- Carries a robot's wrist from both sides, and houses the motor that tilts it.
- Datum: tilt axis; x runs back toward the elbow.
- Elbow side, at x = 472: ring with a 56 mm spigot, M6 threads at (±62, ±28) and (±28, ±62), 6 mm dowel at 68 mm.
- Wrist body: 62 mm across, tilts ±120°; its nose is 80 mm across and reaches 122 mm from the axis.
- Tilt reducer on one side of the wrist: 70 mm nose, 90 mm flange, twelve M3 on 82 mm. Bearing stub on the other: 66 mm pilot, six M4 on 77 mm.
- Servo, 60 mm square, lies crosswise at x = 175 and drives the reducer from outside by a belt.
- Servo's plate, on the belt's side: four M4 at 56 × 77 mm. Cover on each side: four M4 at 128 × 88 mm about x = 176.
- Cables come in through the ring's middle. On the stub's side a clip holds two of them, by an M4 at x = 88, 17 mm above the axis.
- Zeroing pins, 6 mm, go in from the top: at x = 0 in the stub's cheek, and at x = 457.
- Peak bending at the ring: 400 N m. Weight burdens two joints behind it.
- 120 a year.

A fork, a motor room and a round flange in one light piece call for a casting: A356 in sand, with one core for the inside and one for the fork.

The cheeks are faced to 104 mm across and stand 66 mm apart, 2 mm clear of the wrist on each side. The gap runs 84 mm behind the tilt axis, so the nose can fold back to 120°.

Around the motor the walls are about 9 mm. Peak bending puts 400 / 0.1 = 4 kN into the top and bottom walls, or some 4 MPa, so casting and stiffness set the thickness. Windows of 212 × 66 mm on both sides let the servo in and the core out.

Toward the elbow the body swells to about 160 mm to meet the ring. The eight M6 screws sit in milled pockets, behind a 10 mm flange. Each sees 4 × 400 / (8 × 0.136) ≈ 1.5 kN.

CAD program (build123d, mm):

```python
"""Forearm."""

import math
from bisect import bisect
from collections import namedtuple
from functools import cache
from itertools import accumulate
from build123d import *

LOW = (Align.CENTER, Align.CENTER, Align.MIN)
HIGH = (Align.CENTER, Align.CENTER, Align.MAX)
CLEAR = {3: 3.4, 4: 4.5, 5: 5.5, 6: 6.6, 8: 9, 10: 11, 12: 13.5, 16: 17.5}  # clearance holes
PITCH = {3: 0.5, 4: 0.7, 5: 0.8, 6: 1, 8: 1.25, 10: 1.5, 12: 1.75, 16: 2, 20: 2.5}
DOWEL_L = {3: 10, 4: 12, 6: 16, 8: 20}  # a dowel stands half in either part
LEAD_IN = 0.8
DRAFT = 1.5
STOCK = 3  # on the machined faces of castings
Clip = namedtuple("Clip", "d width t liner screw reach")
WRIST_CLIP = Clip(10, 10, 1.2, 0, 4, 13)


def circle(pcd, count, start=0):
    return [(pcd / 2 * math.cos(a), pcd / 2 * math.sin(a)) for a in (math.radians(start + 360 * k / count) for k in range(count))]


def grid(dx, dy, x=0, y=0):
    return [(x + i * dx / 2, y + j * dy / 2) for i, j in ((1, 1), (-1, 1), (-1, -1), (1, -1))]


FORE_L = 630
ZERO_D, ZERO_DEPTH = 6, 8
ELBOW_FRONT = -119
Wave = namedtuple("Wave", "out out_pcd out_count out_screw dowel nose flange pcd count screw top seat body end hub hub_pcd hub_screw tail bore shaft")
J4_REDUCER = Wave(97, 72, 12, 5, 4, 115, 147, 132, 12, 5, -14, -25, 115, -57.5, 54, 45, 4, -64.5, 36, 44)
J5_REDUCER = Wave(62, 46, 8, 4, 4, 70, 90, 82, 12, 3, -11, -19, 70, -28, 34, 26, 3, -34, 16, 24)
BELT_PITCH = 5
J5_TEETH, J5_BELT_TEETH = 30, 100
J5_CENTRES = (J5_BELT_TEETH - J5_TEETH) * BELT_PITCH / 2
RING_T = 14
FORE_END = FORE_L + ELBOW_FRONT + J4_REDUCER.seat - RING_T
FORE_R, FORE_SIDE, FORE_SIDE_END, FORK_GAP, FORK_DEPTH = 55, 52, 338, 33, 84
FORE_ROWS = [(-FORE_R, -57, 57, -FORE_R, FORE_R, 12, 0), (4, -57, 57, -FORE_R, FORE_R, 12, 0), (170, -57, 57, -54.5, 54.5, 12, 0), (325, -57, 57, -54, 54, 10, 0), (365, -58, 58, -57, 57, 3.2, 0),
             (410, -67, 67, -66, 66, 2.1, 0), (455, -78, 78, -77, 77, 2, 0), (FORE_END + 6, -80, 80, -79, 79, 2, 0)]
FORE_ROOM_X, FORE_ROOM_L, FORE_ROOM_W, FORE_ROOM_H = 210, 228, 86, 90
FORE_WINDOW_L, FORE_WINDOW_H = 212, 66
FORE_NECK_ROOM = [(0, 300), (38, 300), (41, 350), (46, 400), (46, 450), (38, 460), (20, 460), (20, FORE_END + 6), (0, FORE_END + 6)]
FORE_BOLTS = [(i * a, j * b) for a, b in ((62, 28), (28, 62)) for i in (1, -1) for j in (1, -1)]
FORE_DOWEL, FORE_DOWEL_D = [(0, -68)], 6
FORE_ZEROS = [Plane((FORE_END - 15, 0, FORE_ROWS[-1][4])), Plane((0, -42, FORE_R))]
FORE_CLIP_X = 88
COIL_R = 30
FORE_CLIP_HOLE = (FORE_CLIP_X, COIL_R - WRIST_CLIP.reach)
FORE_POCKET_W, FORE_POCKET_FLOOR, FORE_POCKET_X, FORE_FLANGE_T = 22, 54, 385, 10
FORE_BELT_SIDE = Plane((0, FORE_SIDE, 0), (1, 0, 0), (0, 1, 0))
FORE_CABLE_SIDE = Plane((0, -FORE_SIDE, 0), (1, 0, 0), (0, -1, 0))
FORE_BACK = Plane((FORE_END, 0, 0), (0, 1, 0), (1, 0, 0))
FORE_BACK_SEAT = [(56, 3.3)]
SIDE_COVER_SCREWS = grid(128, 88, 176)
J5_OUT_Y = 29
J5_PLATE_SCREWS = grid(56, 77)
STUB_PILOT = 66
STUB_BOLTS = circle(77, 6)


def flange_bolts(reducer):
    return circle(reducer.pcd, reducer.count, 180 / reducer.count)


def dowel_depth(d):
    return DOWEL_L[d] / 2 + 0.5


def half(points):
    """Half a section through the z axis, from (radius, z) points."""
    return Face(Wire.make_polygon([(r, 0, z) for r, z in points]))


def drill(face, points, d, depth, start=0):
    """Holes into a face; start lifts their mouths off it."""
    with Locations(*[face.location * Pos(x, y, start) for x, y in points]):
        Cylinder(d / 2, depth + start, align=HIGH, mode=Mode.SUBTRACT)


def seat(face, steps, at=(0, 0), lead=LEAD_IN):
    """A stepped bore, (diameter, depth) from the widest, with a lead-in."""
    r = steps[0][0] / 2
    points = [(0, 0), (r + lead, 0), (r, -lead)]
    for (d, depth), (then, _) in zip(steps, [*steps[1:], (0, 0)]):
        points += [(d / 2, -depth), (then / 2, -depth)]
    place = face.location * Pos(*at)
    revolve(place * half(points), Axis(place), mode=Mode.SUBTRACT)


def face_off(face, width, length, at=(0, 0), height=15):
    """Takes the stock off above a face."""
    with Locations(face.location * Pos(*at)):
        Box(width, length, height, align=LOW, mode=Mode.SUBTRACT)


def deep(screw, engaged):
    """Depth of a blind tapped hole."""
    return math.ceil(engaged + 3 * PITCH[screw] + 0.5)


def zero_holes(*faces):
    for face in faces:
        drill(face, [(0, 0)], ZERO_D, ZERO_DEPTH, 3)


def roof(face, reach, stock=STOCK, height=40):
    """All above a face and its drafted stock, which is thickest along the face's x axis."""
    rise = reach * math.tan(math.radians(DRAFT))
    ridge = Face(Wire.make_polygon([(-reach, -reach, stock), (-reach, 0, stock + rise), (-reach, reach, stock), (-reach, reach, height), (-reach, -reach, height)]))
    return face.location * Solid.extrude(ridge, (2 * reach, 0, 0))


def section(x, y0, y1, z0, z1, n, mid, slope, side):
    """The outline across X at x: y0 to y1 wide at height mid, z0 to z1 high. n: 2 an ellipse, 3 full, 6 nearly square; (above, below) if they differ. Both halves lean in from mid by slope, the draft."""
    y, half, edges = (y0 + y1) / 2, (y1 - y0) / 2, []
    for high, power in zip((z1 - mid, z0 - mid), n if isinstance(n, tuple) else (n, n)):
        if abs(high) < 1e-6:
            edges.append(Edge.make_line((x, y1, mid), (x, y0, mid)))
            continue
        lean = min(slope * abs(high), 0.6 * half)
        turns = [k * math.pi / 400 for k in range(401)]
        rise = [abs(math.sin(t)) ** (2 / power) if 0 < k < 400 else 0 for k, t in enumerate(turns)]
        fine = [Vector(x, y + (half - lean * r) * math.copysign(abs(math.cos(t)) ** (2 / power), math.cos(t)), mid + high * r) for t, r in zip(turns, rise)]
        run = [0, *accumulate((b - a).length for a, b in zip(fine, fine[1:]))]
        spots = [(bisect(run, s := run[-1] * k / 12) - 1, s) for k in range(1, 12)]
        points = [fine[0], *(fine[i] + (fine[i + 1] - fine[i]) * ((s - run[i]) / (run[i + 1] - run[i])) for i, s in spots), fine[-1]]
        ways = [Vector(0, -lean, way * high).normalized() * (run[-1] / 12) for way in (1, -1)]
        edges.append(Edge.make_spline(points, ways, parameters=list(range(13)), scale=False))
    return Wire([edges[side < 0], Edge.make_line((x, y0, mid), (x, y1, mid))] if side else edges)


def rounded(s, depth, how):
    """Rows that close the end s over depth: a "dome", a barrel about "y" or "z" (which narrows at its tip, for draft), or "flat" with an edge of that radius."""
    x, y0, y1, z0, z1, n, mid = s
    y, out = (y0 + y1) / 2, []
    for f in (0.12, 0.2, 0.3, 0.4, 0.5, 0.6, 0.7, 0.8, 0.87, 0.93, 0.97, 0.99, 1):
        fy, fz = {"dome": (f, f), "y": (1, f), "z": (f, 1 - (1 - f) ** 4 * 1.3), "flat": (1, 1)}[how]
        edge = abs(depth) * (1 - f) * (how == "flat")
        out.append((x + depth * (1 - math.sqrt(1 - f * f)), y + (y0 - y) * fy + edge, y + (y1 - y) * fy - edge, mid + (z0 - mid) * fz + edge, mid + (z1 - mid) * fz - edge, n, mid))
    return out


def even(rows):
    """Rows at even steps, on curves that pass through the given ones and never overshoot them: a loft through uneven sections bulges."""
    flat = [(*r[:5], *(r[5] if isinstance(r[5], tuple) else (r[5], r[5])), r[6]) for r in rows]
    steps = [math.hypot(b[0] - a[0], max(abs(v - u) for u, v in zip(a[1:5], b[1:5]))) for a, b in zip(flat, flat[1:])]
    rates = [[(v - u) / h for u, v in zip(a, b)] for a, b, h in zip(flat, flat[1:], steps)]
    slopes = [rates[0], *([2 * p * q / (p + q) if p * q > 0 else 0 for p, q in zip(a, b)] for a, b in zip(rates, rates[1:])), rates[-1]]
    out, count = [], min(max(round(sum(steps) / 15), 20), 40)
    for i in range(count):
        s, k = i * sum(steps) / (count - 1), 0
        while k < len(steps) - 1 and s > steps[k]:
            s, k = s - steps[k], k + 1
        t, h = s / steps[k], steps[k]
        r = [(1 + 2 * t) * (1 - t) ** 2 * a + t * (1 - t) ** 2 * h * p + t * t * (3 - 2 * t) * b + t * t * (t - 1) * h * q for a, b, p, q in zip(flat[k], flat[k + 1], slopes[k], slopes[k + 1])]
        out.append((*r[:5], (r[5], r[6]), r[7]))
    return out


def laid(rows, wall, start, end, past):
    rows = [(*r[:5], r[5] if len(r) > 5 else 2.5, r[6] if len(r) > 6 else (r[3] + r[4]) / 2) for r in rows]
    if wall:
        slope = lambda k, i: (rows[min(k + 1, len(rows) - 1)][i] - rows[max(k - 1, 0)][i]) / (rows[min(k + 1, len(rows) - 1)][0] - rows[max(k - 1, 0)][0])
        rows = [(r[0], *(r[i] + wall * math.hypot(1, slope(k, i)) * (1 if i % 2 else -1) for i in range(1, 5)), *r[5:]) for k, r in enumerate(rows)]
    for way, how in ((1, start), (-1, end)):
        first, rest = (rows[0], rows[1:]) if way > 0 else (rows[-1], rows[-2::-1])
        first = (first[0] + way * (wall if how else -past * bool(wall)), *first[1:])
        rows = ((rounded(first, way * max(how[0] - wall, 1), how[1]) if how else [first]) + rest)[::way]
    return even(rows)


def body(rows, wall=0.0, start=None, end=None, side=0, past=1.0, draft=1.5, at=Plane.XY):
    """A smooth solid along X through rows (x, y0, y1, z0, z1, n, mid); n and mid may be left off; mid = z0 (a flat bottom) is for solid bodies with square or dome ends only.
    start, end: (depth, "dome", "y", "z" or "flat") closes that end inside the first or last x, round or with an edge radius, and the next row lies further in than depth; None cuts it square and leaves it open.
    With wall: the room inside, which runs past an open end. side: 1 or -1 gives only what lies above or below mid; a room then reaches 1 past it, so that a half shell is the one less the other. at: where X, Y and Z lie."""
    rows = [(*r[:6], r[6] - side * bool(wall)) for r in laid(rows, wall, start, end, past)]
    near = [(rows[max(k - 1, 0)], rows[min(k + 1, len(rows) - 1)]) for k in range(len(rows))]
    steep = [min(math.hypot(1, max(abs(b[1] - a[1]), abs(b[2] - a[2])) / (b[0] - a[0])), 4) for a, b in near]
    return Solid.make_loft([at * section(*r, math.tan(math.radians(draft)) * s, side) for r, s in zip(rows, steep)])


@cache
def forearm_as_cast():
    with BuildPart() as arm:
        add(body(FORE_ROWS, start=(FORE_R, "y")))
        add(roof(FORE_BACK, 85, 2), mode=Mode.SUBTRACT)
    return arm.part


@cache
def forearm_room():
    with BuildPart() as room:
        with Locations((FORE_ROOM_X, 0, 0)):
            Box(FORE_ROOM_L, FORE_ROOM_W, FORE_ROOM_H)
        fillet(room.edges(), 8)
        with BuildSketch(Plane.XZ):
            with Locations((FORE_ROOM_X, 0)):
                RectangleRounded(FORE_WINDOW_L, FORE_WINDOW_H, 6)
        extrude(amount=FORE_SIDE + 8, both=True)
        revolve(Plane.YZ.location * half(FORE_NECK_ROOM), Axis.X)
    return room.part


@cache
def fork_gap():
    with BuildPart() as gap:
        with BuildSketch():
            with Locations((FORK_DEPTH - 75, 0)):
                RectangleRounded(150, 2 * FORK_GAP, 5)
        extrude(amount=FORE_R + 3, both=True)
        Cylinder(STUB_PILOT / 2 - STOCK, 2 * FORE_SIDE + 16, rotation=(90, 0, 0))
    return gap.part


FORE_POCKET_FACES = [Plane((0, FORE_POCKET_FLOOR * y, FORE_POCKET_FLOOR * z), (1, 0, 0), (0, y, z)) for y, z in ((1, 0), (-1, 0), (0, 1), (0, -1))]
FORE_POCKETS = [((FORE_POCKET_X + FORE_END - FORE_FLANGE_T) / 2, y) for y in (FORE_BOLTS[0][1], -FORE_BOLTS[0][1])]
FORE_POCKET_L = FORE_END - FORE_FLANGE_T - FORE_POCKET_X
J5_SEAT = [(J5_REDUCER.flange + 2, FORE_SIDE - J5_OUT_Y + J5_REDUCER.top), (J5_REDUCER.nose, FORE_SIDE - FORK_GAP + 1)]
STUB_SEAT = [(STUB_PILOT, FORE_SIDE - FORK_GAP + 1)]

with BuildPart() as arm:
    add(forearm_as_cast())
    add(forearm_room(), mode=Mode.SUBTRACT)
    add(fork_gap(), mode=Mode.SUBTRACT)
    face_off(FORE_BACK, 170, 170)
    for side in (FORE_BELT_SIDE, FORE_CABLE_SIDE):
        face_off(side, 500, 130, (FORE_SIDE_END - 250, 0))
        drill(side, SIDE_COVER_SCREWS, 4, deep(4, 8))
    seat(FORE_BELT_SIDE, J5_SEAT)
    drill(FORE_BELT_SIDE, flange_bolts(J5_REDUCER), 3, FORE_SIDE - FORK_GAP)
    drill(FORE_BELT_SIDE, [(J5_CENTRES + x, y) for x, y in J5_PLATE_SCREWS], 4, 12)
    seat(FORE_CABLE_SIDE, STUB_SEAT)
    drill(FORE_CABLE_SIDE, STUB_BOLTS, 4, deep(4, 9))
    drill(FORE_CABLE_SIDE, [FORE_CLIP_HOLE], WRIST_CLIP.screw, deep(WRIST_CLIP.screw, 8))
    seat(FORE_BACK, FORE_BACK_SEAT)
    drill(FORE_BACK, FORE_DOWEL, FORE_DOWEL_D, dowel_depth(FORE_DOWEL_D))
    zero_holes(*FORE_ZEROS)
    with BuildSketch(*FORE_POCKET_FACES):  # pockets for the screws to the ring
        with Locations(*FORE_POCKETS):
            RectangleRounded(FORE_POCKET_L, FORE_POCKET_W, 4.5)
    extrude(amount=30, mode=Mode.SUBTRACT)
    drill(FORE_BACK, FORE_BOLTS, CLEAR[6], FORE_FLANGE_T)

result = arm.part
```
